Over the front half of a low vehicle this hood covers motors and cables that reach 205 mm above the floor, under a turning deck that comes down from 288 to 228 mm; 300 are needed a year. Measured from the midpoint between the drive wheels, it rests on a white shell whose top is 163 mm high, with M6 threads at 384 ahead and 342 out and at 499 and 163 on both sides, and on two M6 posts 213 mm high at 195 ahead and 336 out; a rear hood begins at the midpoint. Under the deck a flag circles up to 268 from the midpoint, and its screws come down to 224 mm. A lift frame, reaching 207 ahead and 248 to each side, rises through it and needs a 25 mm finger gap, and a scanner 60 mm wide, 492 ahead, looks forward and sideways at 178 to 206 mm; wheel arches of 116 mm radius round an axis 90 high begin 348 out.

Two heights conflict: the cables need more than 205 mm, and the scanner needs everything in front of it below 178. So the hood has two levels. A crown at 216 mm covers the machinery and stays 12 under the deck and 8 under the flag's screws. Ahead of it a low apron at 166 lies on the shell.

Those 12 and 8 mm trap fingers when the deck comes down: they should be 25, as at the hatch, and miss it by 13 and 17. Nor would 25 be enough: the raised deck leaves 288 - 216 = 72 mm, where a whole hand goes in, and a hand needs 100. The cables keep the crown from going lower, and a deck that stays 100 above it would spoil the low vehicle. So the hood can't cure this: the deck may be raised and lowered only behind a fence, whose gate stays locked until the lift is stopped. I ask the warehouse's designer for this fence, round the whole floor on which the vehicles drive: 1.4 m high, and 850 mm, an arm's length, clear of every deck's path. Of the designer of the vehicle's safety controls I ask a safe radio link to the gate's lock: the gate opens only once every lift's torque is off and its brake holds. Each person who goes in takes a key out of the lock, and the lifts stay off until all keys are back and the gate is locked again. The model still lacks fence, gate and link. Until they work, the deck can crush a hand on this hood, and the lift mustn't run with anyone in reach.

I vacuum-form it from 3 mm ABS, which suits a large cover at 300 a year, with 3 degrees of draft on the crown and an 8 mm edge radius. A lip runs down the shell's shoulder ahead of the scanner, which stands in an 86 x 90 mm opening.

The hatch for the lift frame starts 233 ahead and is 274 wide to each side, 26 mm clear of the frame. Beside the wheels the hood is cut 1 mm clear of the arches. The six screw holes are 8 mm for M6, since formed plastic moves with warmth and the welded supports scatter. Those at the front corners lie in shallow round recesses.

CAD program (FreeCAD, mm):

```python
"""Front hood. The origin lies on the floor, below the midpoint between the drive wheels; ahead is -x."""

import math
import FreeCAD as App
import Part
from FreeCAD import Vector

UP = Vector(0, 0, 1)
SIDES = (-1, 1)  # left, right
BODY_X, BODY_Y, END_R, CORNER_R, LAND = 565, 390, 720, 150, 6
END_ANGLE = math.degrees(math.asin((BODY_Y - CORNER_R) / math.hypot(END_R - CORNER_R, LAND)) - math.atan2(LAND, END_R - CORNER_R))
CORNER_X = BODY_X - END_R + (END_R - CORNER_R) * math.cos(math.radians(END_ANGLE)) - LAND * math.sin(math.radians(END_ANGLE))
CORNER_Y = BODY_Y - CORNER_R
SHELL_Z = 48
SHOULDER_Z = 146
SHELL_TOP = 163
SHELL_DRAFT = 3
SHOULDER_ANGLE = 43
SHOULDER_R = 10
FLANGE_INSET = 46
TRIM_R = 7
SCANNER_WELL, SCANNER_WELL_X = (86, 90), -495
HOOD_INSET, HOOD_TOP, HOOD_T, HOOD_DRAFT, HOOD_EDGE_R, HOOD_GAP = 20, 216, 3, 3, 8, 1
CROWN, CROWN_R, CROWN_ROOT_R = (890, 710), 215, 3
APRON_TOP = SHELL_TOP + HOOD_T
LIP_X, LIP_Y, LIP_ROOT_X, LIP_ROOT_Y = -553, 85, -520, 135
CORNER_RECESS, CORNER_RECESS_DEPTH = 32, 1  # round the screw at each front corner
HATCH_X, HATCH_Y, HATCH_R = (-233, 258), 274, 30  # the lift frame passes its edge with the 25 mm finger gap of ISO 13854
COVER_SIDE_INSET, COVER_SIDE_X, COVER_ANGLES = 54, -195, (14, 78)
HOOD_HOLE = 8
WHEEL_R = 90
ARCH_R = 116
DECK_TOP = 250


def polar(radius, angle):
    return radius * math.cos(math.radians(angle)), radius * math.sin(math.radians(angle))


def rim_point(angle, inset):
    """The point of the front half's outline, inset, where its normal is turned by angle from the nose toward +y."""
    if abs(angle) <= END_ANGLE:
        x, y = polar(END_R - inset, angle)
        return END_R - BODY_X - x, y
    x, y = polar(CORNER_R - inset, angle)
    return -CORNER_X - x, math.copysign(CORNER_Y, angle) + y


COVER_SCREWS = [(COVER_SIDE_X, side * (BODY_Y - COVER_SIDE_INSET)) for side in SIDES] + [rim_point(side * angle, FLANGE_INSET) for angle in COVER_ANGLES for side in SIDES]


def bores(diameter, points, z0=-300, z1=300):
    """Round holes along z at the given (x, y)."""
    return [Part.makeCylinder(diameter / 2, z1 - z0, Vector(x, y, z0)) for x, y in points]


def joined(arcs):
    """A closed wire through the arcs, with a straight line from each to the next."""
    edges = []
    for arc, following in zip(arcs, arcs[1:] + arcs[:1]):
        edges += [arc, Part.makeLine(arc.Vertexes[-1].Point, following.Vertexes[0].Point)]
    return Part.Wire(edges)


def rounded_rectangle(length, width, radius, z=0, x=0):
    """A rectangle with round corners, its centre at (x, 0, z)."""
    dx, dy = length / 2 - radius, width / 2 - radius
    corners = ((dx, dy, 0), (-dx, dy, 90), (-dx, -dy, 180), (dx, -dy, 270))
    return joined([Part.makeCircle(radius, Vector(x + cx, cy, z), UP, start, start + 90) for cx, cy, start in corners])


def plan(inset, z):
    """The body's outline, inset, at height z."""
    arcs = []
    for s, turn in ((1, 0), (-1, 180)):
        arcs += [
            Part.makeCircle(CORNER_R - inset, Vector(-s * CORNER_X, s * CORNER_Y, z), UP, turn + 90, turn + 180 - END_ANGLE),
            Part.makeCircle(END_R - inset, Vector(s * (END_R - BODY_X), 0, z), UP, turn + 180 - END_ANGLE, turn + 180 + END_ANGLE),
            Part.makeCircle(CORNER_R - inset, Vector(-s * CORNER_X, -s * CORNER_Y, z), UP, turn + 180 + END_ANGLE, turn + 270),
        ]
    return joined(arcs)


def level_edges(shape, z):
    """The horizontal edges above z."""
    return [e for e in shape.Edges if e.BoundBox.ZLength < 0.01 and e.CenterOfMass.z > z]


def shell_form(depth):
    """The body's closed form, depth below the shells' outer face."""
    lean, slope = math.tan(math.radians(SHELL_DRAFT)), math.tan(math.radians(SHOULDER_ANGLE))
    wall_in, shoulder_in = depth * math.hypot(1, lean), depth * math.hypot(1, slope)
    knee, foot = SHOULDER_Z - (shoulder_in - wall_in) / (slope - lean), SHELL_Z - 10
    top = SHELL_TOP - depth
    foot_in = wall_in + (foot - SHELL_Z) * lean
    knee_in = wall_in + (knee - SHELL_Z) * lean
    top_in = knee_in + (top - knee) * slope
    form = Part.makeLoft([plan(foot_in, foot), plan(knee_in, knee), plan(top_in, top)], True, True)
    return form.makeFillet(SHOULDER_R - depth, level_edges(form, foot + 1))


def hood_dome(depth, foot):
    length, width, radius = CROWN[0] - 2 * depth, CROWN[1] - 2 * depth, CROWN_R - depth
    top = HOOD_TOP - depth
    inset = (top - foot) * math.tan(math.radians(HOOD_DRAFT))
    dome = Part.makeLoft([
        rounded_rectangle(length, width, radius, foot),
        rounded_rectangle(length - 2 * inset, width - 2 * inset, radius - inset, top),
    ], True, True)
    return dome.makeFillet(HOOD_EDGE_R - depth, level_edges(dome, top - 1))


def front_hood_form(depth):
    form = shell_form(depth - HOOD_T).fuse(hood_dome(depth, SHELL_TOP - 1)).removeSplitter()
    z = APRON_TOP - depth
    flat = [f for f in form.Faces if f.BoundBox.ZLength < 0.01 and abs(f.CenterOfMass.z - z) < 0.01][0]
    root = min(flat.Wires, key=lambda w: w.BoundBox.XLength)
    return form.makeFillet(CROWN_ROOT_R + depth, root.Edges)


def front_hood_outline():
    """The top panel follows the shoulder, with a lip that runs down it ahead of the scanner."""
    points = [(LIP_X, -LIP_Y), (LIP_ROOT_X, -LIP_ROOT_Y), (LIP_ROOT_X, LIP_ROOT_Y), (LIP_X, LIP_Y), (LIP_X, -LIP_Y)]
    lip = Part.Face(Part.makePolygon([Vector(x, y, SHOULDER_Z) for x, y in points])).extrude(Vector(0, 0, 100))
    panel = Part.Face(plan(HOOD_INSET, SHOULDER_Z)).extrude(Vector(0, 0, 100))
    block = panel.fuse(lip).removeSplitter()
    corners = [e for e in block.Edges if e.BoundBox.ZLength > 1 and abs(e.CenterOfMass.y) < LIP_ROOT_Y and e.CenterOfMass.x < 0]
    return block.makeFillet(TRIM_R, corners)


def hatch():
    wire = rounded_rectangle(HATCH_X[1] - HATCH_X[0], 2 * HATCH_Y, HATCH_R, x=(HATCH_X[0] + HATCH_X[1]) / 2)
    return Part.Face(wire).extrude(Vector(0, 0, DECK_TOP))


def scanner_well():
    wire = rounded_rectangle(*SCANNER_WELL, TRIM_R, x=SCANNER_WELL_X)
    return Part.Face(wire).extrude(Vector(0, 0, DECK_TOP))


def arch_cutout():
    """What the covers leave free round the top of a wheel arch."""
    return Part.makeCylinder(ARCH_R + HOOD_GAP, 2 * BODY_Y, Vector(0, -BODY_Y, WHEEL_R), Vector(0, 1, 0))


hood = front_hood_form(0).cut(front_hood_form(HOOD_T))
hood = hood.common(front_hood_outline())
hood = hood.cut(Part.makeBox(2 * BODY_X, 2 * BODY_Y + 20, 300, Vector(-HOOD_GAP / 2, -BODY_Y - 10, 0)))
hood = hood.cut(hatch())
hood = hood.cut(arch_cutout())
hood = hood.cut(scanner_well())
for bore in bores(CORNER_RECESS, COVER_SCREWS[-2:], APRON_TOP - CORNER_RECESS_DEPTH) + bores(HOOD_HOLE, COVER_SCREWS):
    hood = hood.cut(bore)

result = hood.removeSplitter()
Part.show(result)
```
